We need a cover for the rear top of a robot's frame. Datum: the robot's middle, with y rearwards from the drive axle.

The front cover ends at y 244. Side guards stand at x ±282 from y 249 to 468. The hood behind them leaves a notch out to x ±283 and back to y 634. The cover lies on aluminium rails and must finish 3 mm above them. Metal collars stand on the frame, and the rear pair carries an upper module, so the cover doesn't. Their 10.4 mm spigots pass through at (±262.5, 270) and (±262.5, 515). A 6 mm foam seal runs outside an opening that reaches x ±246 and y 330, and continues forwards.

Also passing through: cables near y 500, from x −50 to 51, with plugs 24 mm across; a control with a 36 mm neck at (92, 496); two M6 screws at (±45, 532.5), over rivet heads 9.9 mm across. These screws hold a charging contact, whose 22 mm wide foot stands on the cover.

Biocide, washing, temperature swings of 40 K. 50 a year.

Since the module's weight goes through the collars, this is only a lid. 3 mm ABS sheet gives the height asked for and stands washing and ammonia. Some biocides crack ABS under stress, so the one used must first be tried on a bent strip of the sheet. At 50 a year it is cut on a CNC router, with no tool of its own: a laser would melt the edges and give off toxic fumes, hydrogen cyanide among them.

The sheet is 562 mm wide and runs from y 245 to 632, which leaves 1 to 2 mm to its neighbours. The opening leaves two arms 35 mm wide at the front, enough for the seal and a collar side by side.

ABS grows more than the aluminium under it: about 1.5 mm over the 525 mm between collars across the robot at 40 K, half of it at each side. The holes are therefore 13 mm, 1.3 mm clear all round the spigots. The same size clears the rivet heads under the two M6 screws.

One slot of 124 × 26 mm passes all the cables with their plugs on. The control has a 36.5 mm hole, with 12 mm of sheet left between it and the slot.

The model, in build123d:

```python
"""Rear deck. x points to the robot's left, and z up from the floor."""

from build123d import *

SIDES = (1, -1)  # left, right


def both_sides(points):
    return [(s * p[0], *p[1:]) for s in SIDES for p in points]


SKIN = 3
DECK_Z = 292
SKIRT_END, DECK_END = 244, 632
REAR_DECK_X = 281
TUBE = 25
FRAME_X, FRAME_Z = 275, (60, DECK_Z - SKIN)
RAIL_X = FRAME_X - TUBE / 2
POST_Y = (-107.5, 232.5)
LOW_CROSS_Y = (-20, POST_Y[1])
TOP_CROSS_Y = (LOW_CROSS_Y[0], 390, 532.5)  # cross tubes; the two M6 screws go into the last
DECK_SCREW_Y, TRAY_SCREW_Y, CROSS_SCREW_X = (POST_Y[0], 225, 270), (90, 515), 45
DECK_HOLE = 13
DECK_SCREWS = [(s * RAIL_X, y) for y in DECK_SCREW_Y for s in SIDES]
TRAY_SCREWS = [(s * RAIL_X, y) for y in TRAY_SCREW_Y for s in SIDES]  # the last two are the rear collars, which carry the module
COLLECTOR_SCREWS = both_sides([(CROSS_SCREW_X, TOP_CROSS_Y[-1])])
DECK_OPENING = (246, (-88, 330))
PLUG_Y = 500
PLUG_SLOT = (124, 26)
RELEASE_AT, RELEASE_NECK = (92, 496), 36
CUT = Mode.SUBTRACT
ALONG_Y = Plane.XZ  # sketches in x and z
ALONG_Z = Plane.XY


def outline(points):
    """A polygon; a third number rounds that corner."""
    with BuildSketch(mode=Mode.PRIVATE) as sketch:
        with BuildLine():
            Polyline(*[p[:2] for p in points], close=True)
        make_face()
        for p in points:
            if len(p) > 2 and p[2] > 0:
                fillet(sketch.vertices().sort_by_distance((*p[:2], 0))[0], p[2])
    return sketch.sketch


def prism(along, shape, lo, hi, mode=Mode.ADD):
    """Extrudes a sketch, or the outline through a list of points, from lo to hi."""
    way = Vector(0, 1, 0) if along is ALONG_Y else along.z_dir
    sketch = outline(shape) if isinstance(shape, list) else shape
    return extrude(Pos(way * lo) * along.location * sketch, amount=hi - lo, dir=way, mode=mode)


def block(x, y, z, mode=Mode.ADD, r=0):
    """A box between pairs of coordinates; a single number is a half width. r rounds the upright edges."""
    (x0, x1), (y0, y1), (z0, z1) = (sorted(v) if isinstance(v, tuple) else (-v, v) for v in (x, y, z))
    return prism(ALONG_Z, [(x0, y0, r), (x1, y0, r), (x1, y1, r), (x0, y1, r)], z0, z1, mode)


def rods(along, d, points, lo, hi, mode=Mode.ADD):
    with BuildSketch(mode=Mode.PRIVATE) as sketch:
        with Locations(*points):
            Circle(d / 2)
    return prism(along, sketch.sketch, lo, hi, mode)


def holes(along, d, points, lo, hi):
    return rods(along, d, points, lo, hi, CUT)


def slot(length, width, turn=0):
    with BuildSketch(mode=Mode.PRIVATE) as sketch:
        SlotOverall(length, width, rotation=turn)
    return sketch.sketch


with BuildPart() as deck:
    x, front = REAR_DECK_X, SKIRT_END + 1
    prism(ALONG_Z, [(-x, front), (x, front), (x, DECK_END, 10), (-x, DECK_END, 10)], FRAME_Z[1], DECK_Z)
    block(*DECK_OPENING, (0, DECK_Z), CUT, r=8)
    holes(ALONG_Z, DECK_HOLE, DECK_SCREWS[4:] + TRAY_SCREWS[2:] + COLLECTOR_SCREWS, 0, DECK_Z)
    prism(ALONG_Z, Pos(0, PLUG_Y) * slot(*PLUG_SLOT), 0, DECK_Z, CUT)
    holes(ALONG_Z, RELEASE_NECK + 0.5, [RELEASE_AT], 0, DECK_Z)

result = deck.part
```
